Needed: the sliding foot on which an arm of a 40 t coil tong stands in its beam.

- It sits under a steel lug, 150 long and 35 wide, whose outer side is flush with the track's outer edge. The lug is welded to the arm's flat side, which runs on down past the foot.
- Between lug and foot lies a steel shim, 146 × 27 and 2 thick, chosen at assembly from 0 to 4.
- It runs on a hard, ground steel track, 27 wide and 11.5 high, on a wider rail.
- Load is up to 340 kN at rest. The arm slides only when empty, with about 21 kN at 36 mm/s.
- It must also keep the arm in line sideways, against the track's inner edge, with 1 mm of play.
- Grease comes up through a 6 mm hole in the track, under the middle of the part, when the arm is fully out.
- It is a wear part, changed on site.
- 80 a year.

I want the foot to wear and not the track, so it is bronze, milled to an L-shaped section and screwed on. The plate of the L is 146 × 34 and 10 thick, just inside the lug's outline.

The lip guides it sideways. It is 6 wide, stands 1 off the track's inner edge and reaches 9 down, so it stays 2.5 above the rail. Its back stands 1 off the arm's side. A foot as wide as the lug, 35, would have no clearance there, and since the sunk heads fix its place, a slightly bowed side would keep it from seating.

Two M6 screws hold it from the sliding side, with their heads sunk 1 deep so that some wear is possible before they touch. Crossed grooves, 1 deep, spread the grease from the middle and stop short of the edges, so that it isn't pushed straight out. After heads and grooves about 3,275 mm² bears, and 340 kN presses with 104 N/mm². That is high for bronze, and I accept it only because the arm never slides under it.

The model, in CadQuery:

```python
"""Shoe, drawn upside down: the sliding face lies at z = 0, and the lip, which points down in use, points up.

The origin is the middle of the face that bears on the track.
"""

import cadquery as cq

LUG_W = 35
SHOE_L, SHOE_T, SHOE_LIP_H, SHOE_SCREW_PITCH = 146, 10, 9, 100
SIDE_PLAY = 1
BACK_GAP = 1  # between the shoe's back and the arm's side, which may be slightly bowed
GREASE_GROOVE_L = 60
GREASE_GROOVE_W = 4
GREASE_GROOVE_DEPTH = 1
TRACK_W = 27
CLEARANCE = {3: 3.4, 4: 4.5, 5: 5.5, 6: 6.6, 8: 9, 10: 11, 12: 13.5, 16: 17.5, 20: 22}  # ISO 273 medium

SCREW_D = 6
SCREW_BELOW = 1  # how far the screw heads lie below the sliding face
SCREW_SINK = 2.24 * SCREW_D + 2 * SCREW_BELOW


def grease_cross(width, z):
    """Crossed grease grooves in a sliding face at height z, which end short of its edges."""
    face = cq.Workplane("XY", origin=(0, 0, z))
    along = face.slot2D(GREASE_GROOVE_L, GREASE_GROOVE_W).extrude(-GREASE_GROOVE_DEPTH)
    across = (
        cq.Workplane("XY", origin=(0, 0, z))
        .slot2D(width - 2 * GREASE_GROOVE_W, GREASE_GROOVE_W, 90)
        .extrude(-GREASE_GROOVE_DEPTH)
    )
    return along.union(across)


SHOE_LIP_Y, SHOE_BACK_Y = TRACK_W / 2 + SIDE_PLAY, LUG_W - TRACK_W / 2 - BACK_GAP

# slides on its track, and its lip runs along the track's inner edge
shoe = (
    cq.Workplane("YZ")
    .polyline([
        (-TRACK_W / 2, -SHOE_T),
        (SHOE_BACK_Y, -SHOE_T),
        (SHOE_BACK_Y, SHOE_LIP_H),
        (SHOE_LIP_Y, SHOE_LIP_H),
        (SHOE_LIP_Y, 0),
        (-TRACK_W / 2, 0),
    ])
    .close()
    .extrude(SHOE_L / 2, both=True)
    .cut(grease_cross(TRACK_W, 0))
    .copyWorkplane(cq.Workplane("XY"))
    .rarray(SHOE_SCREW_PITCH, 1, 2, 1)
    .cskHole(CLEARANCE[SCREW_D], SCREW_SINK, 90)
)

result = shoe
```
